Two removable panels close the lower rear of a cabinet, and they need something to be screwed to. Design the bar that gives them this hold along the bottom.

It lies on the floor of a polypropylene tray, between side walls 370 mm apart. Heights count from that floor, and widths from the centreline, positive to the right. The bar's rear face is level with the floor's rear edge, and both panels, 10 mm thick, lie against it. Their countersunk M4 × 20 screws come in at height 8 mm: one at −174 mm for the rear panel, and two at −60 and 174 mm for the drain plate. A post, 20 mm square, stands on the bar's right end.

A drain box with its pipes and water hangs on the drain plate. Allow 5 kg, 45 mm behind the bar's rear face. The plate's lower edge bears on the tray at −15 mm. Leaked water may lie round the bar. Yearly need: 200.

The bar is a strip of polypropylene, 20 × 16 mm, sawn to 370 mm. Being of the tray's own plastic, it can be hot-gas welded to floor and sides, and standing water does it no harm.

The hanging box tries to tip the drain plate about its lower edge, 23 mm below the screws. That pulls with 5 × 9.81 × 45 / 23 = 96 N, or about 48 N on each of the two screws. An M4 × 20 screw reaches 10 mm into the bar, so the plastic thread sees about 48 / (π × 4 × 10) = 0.4 MPa. Threads cut straight into the strip are enough, without inserts.

They are 15 mm deep, and the tap drill runs on to 16.75 mm. The 20 mm depth keeps them blind, and also gives the post a full seat. A height of 16 mm puts the threads in the middle, with 6 mm of plastic above and below.

The part in build123d (millimetres):

```python
"""Rear sill."""

from build123d import *

G18, G14, G12, G34, G1 = 9.73, 13.16, 20.96, 26.44, 33.25  # pipe threads G1/8, G1/4, G1/2, G3/4 and G1
THREAD = {3: (0.5, 2.5), 4: (0.7, 3.3), 5: (0.8, 4.2), 6: (1, 5), 8: (1.25, 6.8), 10: (1.5, 8.5), 12: (1.75, 10.2), 16: (1.5, 14.5),
          G18: (0.907, 8.8), G14: (1.337, 11.8), G12: (1.814, 19),
          G34: (1.814, 24.5), G1: (2.309, 30.75)}  # pitch, tap drill
RUN_OUT = 2.5  # pitches of drilled hole under a blind thread
WIDTH = 410
HALF = WIDTH / 2
WALL = 12
STAND_TOP = 785
TRAY_SIDE_T, TRAY_FLOOR_T = 20, 15
TRAY_INNER = HALF - TRAY_SIDE_T
TRAY_FLOOR_Z = STAND_TOP + TRAY_FLOOR_T
REAR_SILL, PANEL_THREAD_L = (20, 16), 15
REAR_TOP = 1427
SHELF_TOPS = (1333, REAR_TOP)
SHELF_SCREW_Y = 140
SILL_SCREW_Y, SILL_SCREW_Z = 174, TRAY_FLOOR_Z + REAR_SILL[1] / 2
SILL_POST = (20, 20, 90)
POST_SCREW_Z = 896
SILL_POST_Y = TRAY_INNER - SILL_POST[1] / 2
REAR_SCREWS = [(-SILL_SCREW_Y, SILL_SCREW_Z), (SILL_POST_Y, POST_SCREW_Z), *((s * SHELF_SCREW_Y, SHELF_TOPS[0] - WALL / 2) for s in (-1, 1))]
DRAIN_PLATE_SCREWS = [(y, SILL_SCREW_Z) for y in (SILL_SCREW_Y, -60)]
SILL_SCREWS = [(0, y, z - TRAY_FLOOR_Z) for y, z in (REAR_SCREWS[0], *DRAIN_PLATE_SCREWS)]
X = Vector(1, 0, 0)
Z = Vector(0, 0, 1)


def aim(at, way):
    """A place whose z points along way."""
    return Plane(Vector(at), z_dir=Vector(way)).location


def block(xs, ys, zs, mode=Mode.ADD):
    """A box between limits; a single number is a width about 0."""
    spans = [sorted(s) if isinstance(s, tuple) else (-s / 2, s / 2) for s in (xs, ys, zs)]
    with Locations(tuple((a + b) / 2 for a, b in spans)):
        Box(*(b - a for a, b in spans), mode=mode)


def drill(d, depth, places=((0, 0, 0),), way=Z):
    with Locations(*[aim(p, way) for p in places]):
        Cylinder(d / 2, depth, align=(Align.CENTER, Align.CENTER, Align.MIN), mode=Mode.SUBTRACT)


def tapped(d, depth, places=((0, 0, 0),), way=Z):
    """Blind threads, each with its tap drill's run-out."""
    pitch, core = THREAD[d]
    drill(d, depth, places, way)
    drill(core, depth + RUN_OUT * pitch, places, way)


with BuildPart() as sill:
    block((0, REAR_SILL[0]), 2 * TRAY_INNER, (0, REAR_SILL[1]))
    tapped(4, PANEL_THREAD_L, SILL_SCREWS, X)

result = sill.part
```
